Between two rocker arms hangs a small bogie with two rollers of 82, their axles 90 apart. Its pivot is midway between the rollers, and a pin on each side carries it.

Measure outward from the outer face of the bogie's side plate. The plate is 12 thick, with a bore of 16. The rocker arm's flanged bush has a 20 mm bore and reaches from 2 to 18. The inside of the fork is at 27.5. The pin must stay fixed in the plate, turn in the bush, and keep the arm from sliding off.

At full load each pin carries 2 kN; reckon double for sills. It swings about 70 degrees at each lift, close to a wet floor, and fitters must be able to change it. There are four in a truck, so 480 a year.

A single through-pin is out: only 8 mm is left between the rollers. So each side gets a stub, held in the plate and loaded outside it.

The load acts in the middle of the bush, 10 mm from the plate. With 4 kN over a sill that is 40 N m on the 16 mm shank, about 100 MPa at the plate's face, and at most about 210 at the cross hole inside it. I choose quenched and tempered 42CrMo4, which also resists wear in the bush.

It is turned from 27 mm hexagon bar, so the head is simply left standing. The shank is 15.97 by 12, and the journal 19.94 by 18.5. The step between them rests on the plate and sets the depth. The 6 mm head then keeps the arm on with 0.5 of play at the bush's flange and stays 3 clear of the fork.

A 5 mm cross hole in mid-plate takes a roll pin, which stops the shank turning and can be driven out with a punch. A spanner on the hexagon lines the hole up.

The model, in OpenSCAD:

```openscad
// Bogie pin.

$fn = 96;

RUN = 0.06;  // play of a pin in its bush
SNUG = 0.03; // play of a spigot or fixed pin in its hole
LEVER_T = 15;
PIN_D = 20;
PIN_HEAD = 6;
PIN_HEX = 27;
BUSH_D = 23;
BUSH_FLANGE = (BUSH_D - PIN_D) / 2;
SIDE_PLAY = 0.5;
BOGIE_SHANK = 16;
ROCKER_ARM_Y = 58;
LOAD_W = 70;
WHEEL_SHIM = 1.5;
END_FLOAT = 1;
BOGIE_T = 12;
ROLL_PIN_D = 5;
BOGIE_Y = (LOAD_W + END_FLOAT + BOGIE_T) / 2 + WHEEL_SHIM;
BOGIE_JOURNAL = ROCKER_ARM_Y + LEVER_T / 2 + BUSH_FLANGE + SIDE_PLAY - BOGIE_Y - BOGIE_T / 2;

r = (PIN_D - RUN) / 2;
shank_r = (BOGIE_SHANK - SNUG) / 2;
shank_chamfer = 0.5;
journal_chamfer = 0.3;
eps = 0.01;

// Shank and journal, running a little into the head.
module pin() {
    rotate_extrude()
        polygon([
            [0, -BOGIE_T],
            [shank_r - shank_chamfer, -BOGIE_T],
            [shank_r, -BOGIE_T + shank_chamfer],
            [shank_r, 0],
            [r - journal_chamfer, 0],
            [r, journal_chamfer],
            [r, BOGIE_JOURNAL + eps],
            [0, BOGIE_JOURNAL + eps]
        ]);
}

module head() {
    translate([0, 0, BOGIE_JOURNAL])
        cylinder(h = PIN_HEAD, r = PIN_HEX / 2 / cos(30), $fn = 6);
}

module roll_pin_hole() {
    translate([0, 0, -BOGIE_T / 2])
        rotate([90, 0, 0])
            cylinder(h = PIN_D, d = ROLL_PIN_D, center = true);
}

difference() {
    union() {
        pin();
        head();
    }
    roll_pin_hole();
}
```
